- Carries a flexible Wi-Fi antenna upright between the two decks of an indoor quadcopter, above the wiring.
- Datum: middle of the foot line on the lower deck, x across the craft.
- Antenna: self-adhesive, 35 x 9 x 0.3 mm, 0.5 g; it needs a flat face.
- Upper deck's underside: z = 45.
- Fixing: two M3 screws come up through the deck at x = ±17.5 and stand 4 mm proud.
- Camera ribbons 10 mm wide cross below the antenna, between x = −5 and 10, up to 12 mm above the deck.
- The material must let radio waves through.
- Two per craft, so 400 a year.

Radio rules out metal, and the load is half a gram, so a thin printed wall in PA12 will do. It is 2 mm thick, 39 mm wide and 29 mm high.

An opening 28 mm wide and 15 mm high lets the ribbons through with 3 mm to spare above them. The flat face over it is 14 mm high. The 9 mm antenna sits there with its middle at z = 23, about half way between the decks.

A 2 mm wall can't hold a screw. Each foot therefore has a boss, 8 mm across and 8 mm high, with a 4 mm hole for a pressed-in M3 insert. A cone runs from the boss up the leg to the top of the opening, so the thin leg doesn't bend sharply where the boss ends.

The model, in CadQuery:

```python
"""Antenna arch. The leads and ribbons pass under it."""

import cadquery as cq

CORNER_R = 2
INSERT_D = 4
INSERT_HOLE_L = 5.5
BOSS_D = 8
ARCH_SCREW_X = 17.5
ARCH_W = 39
ARCH_H = 29
ARCH_T = 2
ARCH_OPENING_W, ARCH_OPENING_H = 28, 15

arch = (
    cq.Workplane("XY")
    .box(ARCH_W, ARCH_T, ARCH_H, centered=(True, True, False))
    .cut(cq.Workplane("XY").box(ARCH_OPENING_W, ARCH_T, ARCH_OPENING_H, centered=(True, True, False)))
    .edges("|Y")
    .filter(lambda e: e.Center().z > 1)
    .fillet(CORNER_R)
)

boss = (
    cq.Workplane("XZ")
    .polyline([
        (0, 0),
        (BOSS_D / 2, 0),
        (BOSS_D / 2, BOSS_D),
        (ARCH_T * 0.75, ARCH_OPENING_H),
        (0, ARCH_OPENING_H),
    ])
    .close()
    .revolve(360, (0, 0), (0, 1))
)
insert_holes = (
    cq.Workplane("XY")
    .pushPoints([(-ARCH_SCREW_X, 0), (ARCH_SCREW_X, 0)])
    .circle(INSERT_D / 2)
    .extrude(INSERT_HOLE_L)
)

result = (
    arch
    .union(boss.translate((-ARCH_SCREW_X, 0, 0)))
    .union(boss.translate((ARCH_SCREW_X, 0, 0)))
    .cut(insert_holes)
)
```
